This part holds a prosthetic hand on a forearm stump. Measure from its front face, along the forearm toward the elbow.

- Stump: its end rests 16 mm back and the elbow lies 156 mm back. It is 55 to 80 mm across near the elbow. One size must fit all, and adjust by hand.
- In front: a hard ring, 37 mm across, with two opposite pegs of 5 mm on a 26 mm circle, 2.3 mm long. The hand must be settable in ten equal steps of roll.
- Through the centre: a 9 mm stem.
- Behind: a rigid cup that bears on this part, 44 mm across at its front and 54.4 mm across 22 mm further back. A bolt clamps the stack with up to 3.3 kN.
- Two 18 mm straps tighten round the part, centred 41 and 76 mm back.
- Webbing, 14 × 1 mm, must attach on four sides and adjust without buckles. One length may pull 44 N.
- Sweat and washing; 5,000 a year.

One part must fit stumps from 55 to 80 mm, so it has to flex. I mould it in polypropylene, as an end plate with four panels that bend at 2.5 mm thick roots. The panels are arched, and thin from 4.1 mm near the root to 2.9 mm at the tip. The arch keeps them stiff beyond the root.

As moulded, the mouth is 59 mm across inside. For an 80 mm stump each panel turns out by about 5 degrees, and for 55 mm it turns in by about 1. The panels end 126 mm back, 30 mm short of the elbow.

Ten holes of 5.1 mm on the 26 mm circle take the pegs in any opposite pair, with 2.9 mm of plastic between neighbours. Each panel has four slots of 3 × 16 mm, so webbing can be laced back under itself and nip its own tail. About 6 mm of panel remains on each side of a slot.

The mould opens along the forearm, so the panels' inner faces have 0.6 degrees of draft. Slides form the outer faces and slots.

The part in build123d (millimetres):

```python
"""Cuff base. Its front face lies at x = -8.3, the elbow lies toward -x, and the top panel toward +z."""

import math
from functools import cache
from build123d import *

PANEL_ROLL = {"top": 0, "near": 90, "bottom": 180, "far": 270}
DRAFT = 1
SLIP = 0.1
PLAY = 0.2
PLATE_T = 3
STEM_D = 9
SPACER_T = 5.3
ROLL_PEG_D = 5
ROLL_PEG_R = 13
ROLL_STEPS = 10
BASE_X, BASE_T = -PLATE_T - SPACER_T, 2.5
ROOT_X = -13.5
ROOT_Z = 27
ROOT_R = 4
PANEL_W, PANEL_T, PANEL_CROWN, PANEL_R, PANEL_EDGE_R = 30, 4.1, 32.5, 36.1, 1
PANEL_DRAFT = 0.6
PANEL_SHOULDER, PANEL_TIP, PANEL_TIP_R = -19, -134, 13
SLOTS, SLOT_W, SLOT_L = (-111, -96.5, -76.5, -62), 3, 16
CUP_T = 4
CUP_X = BASE_X - BASE_T
WASHER_X = CUP_X - CUP_T


def polar(radius, angle, about=(0, 0)):
    return about[0] + radius * math.cos(math.radians(angle)), about[1] + radius * math.sin(math.radians(angle))


def nearest(shapes, *point):
    return shapes.sort_by_distance(point)[0]


def outline(*corners):
    """A polygon through corners (u, v) or (u, v, radius)."""
    with BuildSketch() as sketch:
        with BuildLine():
            Polyline(*[c[:2] for c in corners], close=True)
        make_face()
        for c in corners:
            if len(c) > 2:
                fillet(nearest(sketch.vertices(), *c[:2]), c[2])
    return sketch.sketch


def disc(centre, d):
    with BuildSketch() as sketch:
        with Locations(centre):
            Circle(d / 2)
    return sketch.sketch


def inset(wire, by):
    """An outline of lines and arcs, moved inward."""
    edges = wire.order_edges()
    if len(edges) == 1:
        return Wire([Edge.make_circle(edges[0].radius - by, Plane(edges[0].arc_center))])
    rim = [e @ t for e in edges for t in (0, 0.5)]
    inward = Vector(0, 0, math.copysign(1, sum(a.cross(b).Z for a, b in zip(rim, rim[1:] + rim[:1]))))
    corners = []
    for before, edge in zip(edges[-1:] + edges[:-1], edges):
        m, n = inward.cross(before % 1), inward.cross(edge % 0)
        corners.append(edge @ 0 + (m + n) * (by / (1 + m.dot(n))))
    return Wire([Edge.make_line(a, b) if e.geom_type == GeomType.LINE else Edge.make_three_point_arc(a, e @ 0.5 + inward.cross(e % 0.5) * by, b)
                 for e, a, b in zip(edges, corners, corners[1:] + corners[:1])])


def prism(sketch, start, end, draft=DRAFT, axis="Y"):
    """The sketch drawn along an axis from start to end, narrowing by the draft."""
    plane, sense = {"X": (Plane.YZ, 1), "Y": (Plane.XZ, -1), "Z": (Plane.XY, 1)}[axis]
    first, last = plane.offset(sense * start), plane.offset(sense * end)
    if not draft:
        return Solid.extrude(first * sketch.face(), last.origin - first.origin)
    narrower = abs(end - start) * math.tan(math.radians(draft))
    return Solid.make_loft([first * inset(sketch.wire(), 0), last * inset(sketch.wire(), narrower)], ruled=True)


def quarter_turns(shape):
    return [Rot(roll, 0, 0) * shape for roll in PANEL_ROLL.values()]


def stem_hole():
    return prism(disc((0, 0), STEM_D + PLAY), BASE_X + 1, WASHER_X - 1, 0, "X")


def roll_holes():
    return [prism(disc(polar(ROLL_PEG_R, k * 360 / ROLL_STEPS), ROLL_PEG_D + SLIP), BASE_X, CUP_X, 0, "X") for k in range(ROLL_STEPS)]


def panel_draft(x):
    """How far a panel's inner face and edges have drawn back at x."""
    return (PANEL_SHOULDER - x) * math.tan(math.radians(PANEL_DRAFT))


def panel_section(crown, radius, width, thickness, thinned=0):
    with BuildSketch() as arch:
        with Locations((0, crown - radius)):
            Circle(radius)
        with Locations((0, crown - radius + thinned)):
            Circle(radius - thickness, mode=Mode.SUBTRACT)
        with Locations((0, crown)):
            Rectangle(width, 24, mode=Mode.INTERSECT)
    return arch.sketch


def panel_slots():
    half = (SLOT_W / 2, SLOT_L / 2)
    return [prism(outline(*[(x + a * half[0], b * half[1], 1) for a, b in ((-1, -1), (1, -1), (1, 1), (-1, 1))]), ROOT_Z - 1, PANEL_CROWN + 1, -0.5 * DRAFT, "Z") for x in SLOTS]


@cache
def cuff_panel():
    """The top panel: a flat root that bends back from the end plate, a ramp, and the arched blade."""
    half, tip_half, inner = PANEL_W / 2, PANEL_W / 2 - panel_draft(PANEL_TIP), ROOT_Z - BASE_T
    plan = outline((PANEL_SHOULDER, -half), (PANEL_SHOULDER, half), (PANEL_TIP, tip_half, PANEL_TIP_R), (PANEL_TIP, -tip_half, PANEL_TIP_R))
    flat = panel_section(ROOT_Z, 2000, PANEL_W, BASE_T)
    root = outline((BASE_X, half), (BASE_X, ROOT_Z, ROOT_R), (ROOT_X, ROOT_Z), (ROOT_X, inner), (CUP_X, inner, ROOT_R - BASE_T), (CUP_X, half))
    with BuildPart() as blade:
        add(Solid.make_loft([Plane.YZ.offset(x) * panel_section(PANEL_CROWN, PANEL_R, PANEL_W + 4, PANEL_T, panel_draft(x)).wire() for x in (PANEL_SHOULDER, PANEL_TIP - 1)], ruled=True))
        add(prism(plan, 15, 40, 0, "Z"), mode=Mode.INTERSECT)
        fillet([e for e in blade.edges() if (e @ 0.5).X < PANEL_SHOULDER - 1 and e.length > PANEL_T + 0.6], PANEL_EDGE_R)
    with BuildPart() as panel:
        add(blade.part)
        add(Solid.make_loft([blade.faces().sort_by(Axis.X)[-1].outer_wire(), Plane.YZ.offset(ROOT_X) * flat.wire().fillet_2d(PANEL_EDGE_R / 2, flat.vertices())], ruled=True))
        add(prism(root, -half, half, 0))
        add(panel_slots(), mode=Mode.SUBTRACT)
    return panel.part


@cache
def make_cuff_base():
    """The end plate with its four panels. Webs fill the corners between their roots."""
    half, corner = PANEL_W / 2, ROOT_Z - BASE_T
    octagon = outline(*[(a * u, b * v) for a, b in ((1, 1), (-1, 1), (-1, -1), (1, -1)) for u, v in ((corner, half), (half, corner))[::a * b]])
    with BuildPart() as base:
        add(prism(octagon, CUP_X, BASE_X, 0, "X"))
        fillet([e for e in base.edges().group_by(Axis.X)[-1] if e.length < PANEL_W - 1], BASE_T - 0.5)
        add(quarter_turns(cuff_panel()))
        add([*roll_holes(), stem_hole()], mode=Mode.SUBTRACT)
    return base.part


result = make_cuff_base()
```
